Under each tipping motor pod of a small quadcopter, a base closes the pod, keeps the motor in and stands on a foot. Dimensions start at the hinge axis, with the pod upright and leaning 4.5° outward. The pod's flat underside lies at the axis, with a 7.6 mm bore and pilots for 1.4 mm screws 6.5 mm inboard and outboard; the 7 mm motor ends 3.8 mm above it. Bearings of 3.6 mm, 5.5 to 6.9 mm to each side, are shared with the pod, and two 0.6 mm leads leave through one of them. Two ledges on the frame, more than 3.5 mm off the middle and 2.7 to 5 mm down, have plumb end faces 5.1 mm inboard that must stop the base. The rubber foot has a 3.4 mm shank, a neck 2.2 mm across and 0.9 mm long whose lower end is 9 mm down, and a 3.3 mm barb; its sole, 16 mm down, can catch with 1.5 N. 400,000 are needed a year.

A foot that catches puts 1.5 N × 16 mm = 24 N·mm on this part, and in one direction the ledges take it. The inboard corners are therefore squared to 9.1 mm wide, so that they overlap both ledges. Their face is tilted by the 4.5° lean and meets the ledges flat.

The base is moulded in ABS and parted at the hinge plane, where it forms the lower half of both trunnions. Three posts rise 3.65 mm into the pod's bore. They centre the pod and end 0.15 mm under the motor, so the screws close the joint and do not press on the can. The fourth side has no post, which leaves the leads a way into the hollow trunnion.

Below, the shell is hollow with walls of about 1 mm and tapers toward the foot. A socket 2 mm deep holds the foot's shank against side load, and a 2.2 mm hole in the 0.9 mm floor above it holds the neck.

The part in CadQuery (millimetres):

```python
"""Pod base."""

import math
import cadquery as cq

WALL = 0.9
RIB_DRAFT = 0.6
SEAM = 16  # height of the hinge axis in the frame, on the same scale as STOP_Z
CLEAR_D = 1.6
HINGE_R = 53.8
LEAN = 4.5  # the upright pods stand this far past centre, outward
TRUNNION_D = 3.5
TRUNNION_BORE = 1.6
TRUNNION_END = 6.9  # the one on +y is hollow
COLLAR_D, COLLAR_END = 5, 5.4
STOP_R = 48.7
STOP_Z = (11.0, 13.3)
SHOULDER_HALF = 4.55
MOTOR_L = 20
MOTOR_FACE = 23.8  # over the hinge axis
EAR_X = 6.5
EAR_D = 3.4
EAR_DOWN = 2.5
BASE = [(0, 4.9, 4.6, 1.8), (-2.5, 4.85, 4.55, 1.8), (-8.5, 4.3, 3.1, 1.0), (-11, 3.5, 2.7, 0.4)]  # z, half length, half width, corner cut
BASE_WALL = 1.0
POST_R, POST_WIDE, POST_ANGLES = (2.5, 3.6), 2.0, (0, 180, 270)  # three posts on the base centre the pod and keep the motor in
POST_PLAY = 0.15
FOOT_D = 3.4
FOOT_SOCKET = 2.0
FOOT_NECK_D = 2.2


def faceted(sections):
    """A solid with flat facets through sections that have the same number of corners."""
    facets = [sections[0], sections[-1]]
    for one, two in zip(sections, sections[1:]):
        facets += zip(one, one[1:] + one[:1], two[1:] + two[:1], two)
    faces = [cq.Face.makeFromWires(cq.Wire.makePolygon([cq.Vector(*p) for p in f], close=True)) for f in facets]
    return cq.Workplane(obj=cq.Solid.makeSolid(cq.Shell.makeShell(faces)))


def cut_square(z, x, y, cut):
    """The corners of a rectangle, x and y from its middle, with its corners cut."""
    return [(x, cut - y, z), (x, y - cut, z), (x - cut, y, z), (cut - x, y, z), (-x, y - cut, z), (-x, cut - y, z), (cut - x, -y, z), (x - cut, -y, z)]


def lean_in(height, angle=RIB_DRAFT):
    return abs(height) * math.tan(math.radians(angle))


def rib(x0, x1, y0, y1, root, tip, angle=RIB_DRAFT):
    """A drafted block that stands or hangs from z = root."""
    ends = [(root, 0), (tip, lean_in(tip - root, angle))]
    return faceted([[(x0 + d, y0 + d, z), (x1 - d, y0 + d, z), (x1 - d, y1 - d, z), (x0 + d, y1 - d, z)] for z, d in ends])


def trunnion_half(side):
    """The half of both trunnions and their collars that lies above (1) or below (-1) the pod's seam."""
    collars = cq.Workplane("XZ").circle(COLLAR_D / 2).extrude(COLLAR_END, both=True)
    trunnions = cq.Workplane("XZ").circle(TRUNNION_D / 2).extrude(TRUNNION_END, both=True)
    half_space = cq.Workplane().box(2 * COLLAR_D, 3 * TRUNNION_END, 2 * COLLAR_D).translate((0, 0, side * COLLAR_D))
    return collars.union(trunnions).intersect(half_space)


def lead_way():
    """The bore of the hollow trunnion, flared where the leads enter it."""
    along = cq.Vector(0, 1, 0)
    flare = cq.Solid.makeCone(TRUNNION_BORE / 2 + 0.9, TRUNNION_BORE / 2, 1.5, cq.Vector(0, 2.9, 0), along)
    bore = cq.Solid.makeCylinder(TRUNNION_BORE / 2, TRUNNION_END, cq.Vector(0, 3, 0), along)
    return cq.Workplane(obj=bore).union(cq.Workplane(obj=flare))


def base_room():
    """The hollow of the base, less the roots of its posts."""
    rows = [*BASE[:2], (BASE[-1][0] + FOOT_SOCKET + WALL, 4.3, 3.15, 1.0)]
    room = faceted([cut_square(z, x - BASE_WALL, y - BASE_WALL, max(cut - 0.6, 0.3)) for z, x, y, cut in rows])
    root = rib(POST_R[0] - 0.12, 6, -POST_WIDE / 2 - 0.12, POST_WIDE / 2 + 0.12, BASE[-1][0], 0, math.degrees(math.atan(0.12 / -BASE[-1][0])))
    for angle in POST_ANGLES:
        room = room.cut(root.rotate((0, 0, 0), (0, 0, 1), angle))
    return room


def base_shoulder():
    """It squares the base's inboard corners, with a face that stands plumb against the ledges when the pod is upright."""
    face, deep = (STOP_R - HINGE_R) / math.cos(math.radians(LEAN)), SEAM - STOP_Z[0] + 0.4
    ends = [(0, face, SHOULDER_HALF), (-deep, face + lean_in(deep, LEAN), SHOULDER_HALF - lean_in(deep))]
    return faceted([[(x, -t, z), (-COLLAR_D / 2 + 0.5, -t, z), (-COLLAR_D / 2 + 0.5, t, z), (x, t, z)] for z, x, t in ends])


ears = (
    cq.Workplane("XY", origin=(0, 0, -EAR_DOWN))
    .slot2D(2 * EAR_X + EAR_D, EAR_D)
    .extrude(EAR_DOWN)
)
base = (
    faceted([cut_square(*row) for row in BASE])
    .union(ears)
    .union(trunnion_half(-1))
    .union(base_shoulder())
    .cut(base_room())
    .cut(lead_way())
)

post = rib(*POST_R, -POST_WIDE / 2, POST_WIDE / 2, 0, MOTOR_FACE - MOTOR_L - POST_PLAY)
for angle in POST_ANGLES:
    base = base.union(post.rotate((0, 0, 0), (0, 0, 1), angle))

foot_socket = (
    cq.Workplane("XZ", origin=(0, 0, BASE[-1][0]))
    .polyline([
        (0, 0),
        (FOOT_D / 2 + lean_in(FOOT_SOCKET), 0),
        (FOOT_D / 2, FOOT_SOCKET),
        (FOOT_NECK_D / 2 + 0.3, FOOT_SOCKET),  # the barb's lead-in
        (FOOT_NECK_D / 2, FOOT_SOCKET + 0.3),
        (FOOT_NECK_D / 2, FOOT_SOCKET + WALL),
        (0, FOOT_SOCKET + WALL),
    ])
    .close()
    .revolve(360, (0, 0, 0), (0, 1, 0))
)
ear_holes = (
    cq.Workplane("XY")
    .pushPoints([(EAR_X, 0), (-EAR_X, 0)])
    .circle(CLEAR_D / 2)
    .extrude(-EAR_DOWN)
)
base = base.cut(foot_socket).cut(ear_holes)

result = base
```
